Two of these, one on either side, join a gripper's two fingers to its turning spindle. In the spindle's axis, heights count from the spindle's front end. The spindle has two flats 28 mm apart that reach 16 mm back from that end, each with M5 threads 17 mm to either side of the axis, 8 mm back. The fingers hinge on 10 mm pins, 76 mm to either side and 34 mm forward. At the tightest grip each pin pushes each plate with 750 N along the axis and 250 N sideways. The gripper works in rain and mud and gets knocked. Yearly need is 120.

Each pin's 750 N acts 59 mm outside the screw, and its 250 N acts 38 mm ahead of the plate's narrowest section. Together they make 54 N m in the plate's own plane. A flat plate is stiff that way, so I cut it from 6 mm sheet and need no ribs.

The outline is a shallow Y: a foot on the spindle's flat, and two arms that end in 18 mm radii round the pins. A hollow of 30 mm radius between the arms leaves 24 mm of depth at the middle, the weakest section. There the stress is 54,000 / (6 x 24² / 6) = 94 MPa. 7075 yields at several times that, which leaves a reserve for knocks.

The pin presses with 790 / (10 x 6) = 13 MPa in its hole. Both pin holes are reamed to 10.05 mm in a jig after laser cutting, so the fingers hinge parallel; the screw holes have 5.5 mm clearance. Tumbling breaks the edges, and the plate is then coated with its pin holes plugged: a coat of 0.06 mm would narrow them to 9.93 mm, too tight for the pins.

The part in CadQuery (millimetres):

```python
"""Palm plate. The spindle's axis is x = 0; y runs forward along it, and the spindle's front end lies at y = 211."""

import math
import cadquery as cq

CLEAR = {3: 3.4, 4: 4.5, 5: 5.5, 6: 6.6, 8: 9, 10: 11}  # ISO 273 medium
SPINDLE_HEAD = 191
PALM_T = 6
PALM_SCREWS = [(-17, 203), (17, 203)]
KNUCKLE = (76, 245)
KNUCKLE_HOLE = 10.05


def polar(r, angle, about=(0, 0)):
    return about[0] + r * math.cos(math.radians(angle)), about[1] + r * math.sin(math.radians(angle))


def wrap(circles, plane="XY"):
    """A closed outline like a string drawn anticlockwise round circles (x, y, radius); a negative radius is a hollow."""
    normals = [math.atan2(b[1] - a[1], b[0] - a[0]) - math.acos((a[2] - b[2]) / math.dist(a[:2], b[:2])) for a, b in zip(circles, circles[1:] + circles[:1])]
    marks = []
    for (x, y, r), come, go in zip(circles, normals[-1:] + normals[:-1], normals):
        sweep = (go - come) % math.tau if r > 0 else -((come - go) % math.tau)
        marks.append([polar(r, math.degrees(come + sweep * f), (x, y)) for f in (0, 0.5, 1)])
    start, middle, end = marks[0]
    string = cq.Workplane(plane).moveTo(*start).threePointArc(middle, end)
    for start, middle, end in marks[1:]:
        string = string.lineTo(*start).threePointArc(middle, end)
    return string.close()


x, z = KNUCKLE
top = SPINDLE_HEAD + 4
plate = (
    wrap([(-22, top + 8, 8), (22, top + 8, 8), (x + 2, z - 1, 18), (0, top + 54, -30), (-x - 2, z - 1, 18)])
    .extrude(PALM_T)
    .faces(">Z")
    .workplane(origin=(0, 0, PALM_T))
    .pushPoints(PALM_SCREWS)
    .hole(CLEAR[5])
    .pushPoints([(-x, z), (x, z)])
    .hole(KNUCKLE_HOLE)
)

result = plate
```
